The deck tops the robot's base and carries two shuttle tables. Datum: front edge, centreline, top face.

- It lies between side profiles 612 mm apart. Their M5 screws come up at x ±279, y 35, 185, 335, 485; two cross bars' at x ±60 and ±250, y 8 and 283.
- Table centrelines: x ±152. Each has two 15 mm guide rails 62 mm apart, 470 long, M3 every 40 mm from y 40. They must run straight and parallel.
- A NEMA 23 motor hangs below each table at y 484, its face 12 mm under the rail seats to suit the belt.
- An idler fork, 28.6 mm wide, reaches 8 mm below the seats and slides along y near 49. Two M4 screws lock it at y 27.5, 16 mm apart.
- Each table's belt anchor travels between fork and motor and reaches 4 mm below the seats.
- End blocks: M5, ±52 from each centreline, y 8 and 512.
- Two home sensors stand on the deck at y 20, 31 mm to the right of each table's centreline, each on two M3 screws 21 mm apart in x.
- Leads of two home sensors and the screwdriver pass down.
- The protective earth's lug is screwed to the underside: M4, x -50, y 378.

Each table bears 5 kg and 120 N of screw push. 200 a year.

The motor face fixes the thickness: 12 mm. I mill the deck from 6061-T6 tooling plate, which comes flat and takes threads anywhere.

The underside is cut first, with the 38.2 mm motor bores. Rail holes, pin holes, grooves and outline then follow in one set-up from above, so both pairs of rails share one reference.

A groove 29 mm wide and 8 mm deep runs along each table from y 9 to the motor. It guides the fork with 0.2 mm a side and clears the belt's lower edge and, by 4 mm, the anchor below it. Its 4 mm floor still gives the fork's M4 screws more than five turns.

For straightness, three 4 mm pins, 220 mm apart, stand beside one rail of each pair. That rail is pushed against them; the other is set parallel to it.

The rails' M3 threads are blind, 7.5 mm deep. Holes of 5.5 and 16 mm let the leads through.

CAD program (CadQuery, mm):

```python
"""Deck. The origin is on the centreline, 62 mm in front of the deck's front edge and 140 mm below its top face; y runs to the rear, z up."""

import math
import cadquery as cq

UP, DOWN = 1, -1
PITCH = {3: 0.5, 4: 0.7, 5: 0.8, 6: 1, 8: 1.25}
DOWEL_GRIP = 0.012


class Screws:
    """Like screws: their standard size, the thickness they clamp and their places on the deck."""

    def __init__(self, size, grip, points):
        self.size = size
        self.grip = grip
        self.points = points

    @property
    def d(self):
        return int(self.size.split("M")[1].split("x")[0])

    @property
    def length(self):
        return int(self.size.split("x")[1])


def grid(xs, ys):
    return [(x, y) for x in xs for y in ys]


def both(value, middle=0):
    return (middle - value, middle + value)


def row(count, pitch, middle=0):
    return [middle + (k - (count - 1) / 2) * pitch for k in range(count)]


RING_TERMINAL_BARE_T = 1.6  # palm thickness
SPRING_WASHER_S = 0.9  # thickness, pressed flat
DECK_TOP = 140
DECK_Y, DECK_HALF, DECK_T = (62, 583), 306, 12
DECK_UNDER = DECK_TOP - DECK_T
LEDGE_X = 272
BAR_Y = (70, 345)
DECK_WAY = (-252, 470, DECK_TOP)
DECK_WAY_D = 16
DECK_SCREWS = Screws("ISO4762 M5x12", 5, grid(both(LEDGE_X + 7), row(4, 150, 322)))
BAR_SCREWS = Screws("ISO4762 M5x20", 13, grid((-250, -60, 60, 250), BAR_Y))
EARTH_GRIP = RING_TERMINAL_BARE_T + SPRING_WASHER_S
EARTH_SCREW = Screws("ISO7380 M4x8", EARTH_GRIP, [(-50, 440)])

Y_TRAVEL, Y_IDLER, Y_MOTOR, Y_RAIL_HOLES = 300, -199, 236, 12
TABLE_X = 152
TABLE_MID = 310
TABLES = both(TABLE_X)

RAIL_W, RAIL_H, RAIL_PITCH = 15, 10, 40  # a miniature profile rail, to the MGN sizes
RAIL_SINK = 4.5
RAIL_OFFSET = 31
CARRIAGE_HALF = 60
GROOVE_HALF = 14.5
GROOVE_DEPTH = 8
MOTOR_HOLES = 47.14
MOTOR_PILOT = 38.1
MOTOR_FLANGE = 5
FORK_FRONT = -30
FORK_HALF = 14
WASHER_T = 1.6
TENSION_GAP = 4
SENSOR_AHEAD = 18
SENSOR_WAY_D = 5.5
END_BLOCK_T = 16
Y_ENDS = (Y_IDLER + FORK_FRONT - TENSION_GAP - END_BLOCK_T, DECK_Y[1] - TABLE_MID)
Y_STOP_FACES = (Y_ENDS[0] + END_BLOCK_T, Y_ENDS[1] - END_BLOCK_T)  # the bumpers meet end blocks and columns, 3 or more past the working stroke
Y_RAIL_MID = TABLE_MID + sum(Y_STOP_FACES) / 2
RAIL_PIN_DEPTH = 7
RAIL_PINS = grid([x - RAIL_OFFSET - RAIL_W / 2 - 2 for x in TABLES], row(3, 220, Y_RAIL_MID))  # one rail of each table lies against them
MOTOR_Y = TABLE_MID + Y_MOTOR
MOTORS = grid(TABLES, [MOTOR_Y])
SENSOR_Y = TABLE_MID - Y_TRAVEL / 2 - CARRIAGE_HALF - SENSOR_AHEAD
SENSORS = grid([x + RAIL_OFFSET for x in TABLES], [SENSOR_Y])
SENSOR_WAYS = [(x + 22, y) for x, y in SENSORS]

Y_RAIL_SCREWS = Screws("ISO4762 M3x12", RAIL_H - RAIL_SINK,
                       grid([a for x in TABLES for a in both(RAIL_OFFSET, x)], row(Y_RAIL_HOLES, RAIL_PITCH, Y_RAIL_MID)))
MOTOR_SCREWS = Screws("ISO4762 M4x12", MOTOR_FLANGE,
                      grid([a for x in TABLES for a in both(MOTOR_HOLES / 2, x)], both(MOTOR_HOLES / 2, MOTOR_Y)))
FORK_LOCK = Screws("ISO4762 M4x35", 2 * FORK_HALF + WASHER_T,
                   grid([a for x in TABLES for a in both(8, x)], [TABLE_MID + Y_IDLER - 21.5]))
SENSOR_SCREWS = Screws("ISO4762 M3x8", 3, [(a, y) for x, y in SENSORS for a in both(10.5, x)])
END_BLOCK_SCREWS = Screws("ISO4762 M5x25", 18,
                          grid([a for x in TABLES for a in both(52, x)], (TABLE_MID + Y_ENDS[0] + 9, TABLE_MID + Y_ENDS[1] - 9)))


def rounds(d, points, z, height):
    """Cylinders from the height z, upwards or (with a negative height) downwards."""
    return cq.Workplane("XY", origin=(0, 0, z)).pushPoints(points).circle(d / 2).extrude(height)


def tap(body, screws, z, way, through=0):
    """Tapped holes for screws: through a wall of that thickness, or blind with room for the tap."""
    pitch = PITCH[screws.d]
    depth = through or math.ceil(2 * (screws.length - screws.grip + 1.6 * pitch)) / 2
    body = body.cut(rounds(screws.d, screws.points, z, way * depth))
    if not through:
        body = body.cut(rounds(screws.d - pitch, screws.points, z, way * (depth + 2 * pitch)))
    return body


deck = cq.Workplane("XY", origin=(0, sum(DECK_Y) / 2, DECK_UNDER)).box(
    2 * (DECK_HALF - 0.2), DECK_Y[1] - DECK_Y[0], DECK_T, centered=(True, True, False)
)

# belt grooves, running into the motors' pilot bores
groove = (TABLE_MID + Y_ENDS[0] + 10, MOTOR_Y)
deck = deck.cut(
    cq.Workplane("XY", origin=(0, 0, DECK_TOP - GROOVE_DEPTH))
    .pushPoints(grid(TABLES, [sum(groove) / 2]))
    .rect(2 * GROOVE_HALF, groove[1] - groove[0])
    .extrude(GROOVE_DEPTH)
    .edges("|Z")
    .fillet(6.5)
)
deck = deck.cut(rounds(MOTOR_PILOT + 0.1, MOTORS, DECK_UNDER, DECK_T + 2))
deck = deck.faces("<Z").edges("%CIRCLE").chamfer(0.5)

deck = tap(deck, FORK_LOCK, DECK_TOP - GROOVE_DEPTH, DOWN, through=DECK_T - GROOVE_DEPTH)
deck = tap(deck, Y_RAIL_SCREWS, DECK_TOP, DOWN)
deck = tap(deck, MOTOR_SCREWS, DECK_UNDER, UP)
deck = tap(deck, SENSOR_SCREWS, DECK_TOP, DOWN)
deck = tap(deck, DECK_SCREWS, DECK_UNDER, UP)
deck = deck.cut(rounds(4 - DOWEL_GRIP, RAIL_PINS, DECK_TOP, -(RAIL_PIN_DEPTH + 1)))
deck = deck.cut(rounds(SENSOR_WAY_D, SENSOR_WAYS, DECK_TOP, -DECK_T))  # the home sensors' leads
deck = (
    deck.copyWorkplane(cq.Workplane("XY", origin=DECK_WAY))
    .pushPoints([(0, 0)])
    .cskHole(DECK_WAY_D, DECK_WAY_D + 2 * 0.5, 90)  # the screwdriver's leads
)
deck = tap(deck, END_BLOCK_SCREWS, DECK_TOP, DOWN)
deck = tap(deck, BAR_SCREWS, DECK_UNDER, UP)
deck = tap(deck, EARTH_SCREW, DECK_UNDER, UP)

result = deck
```
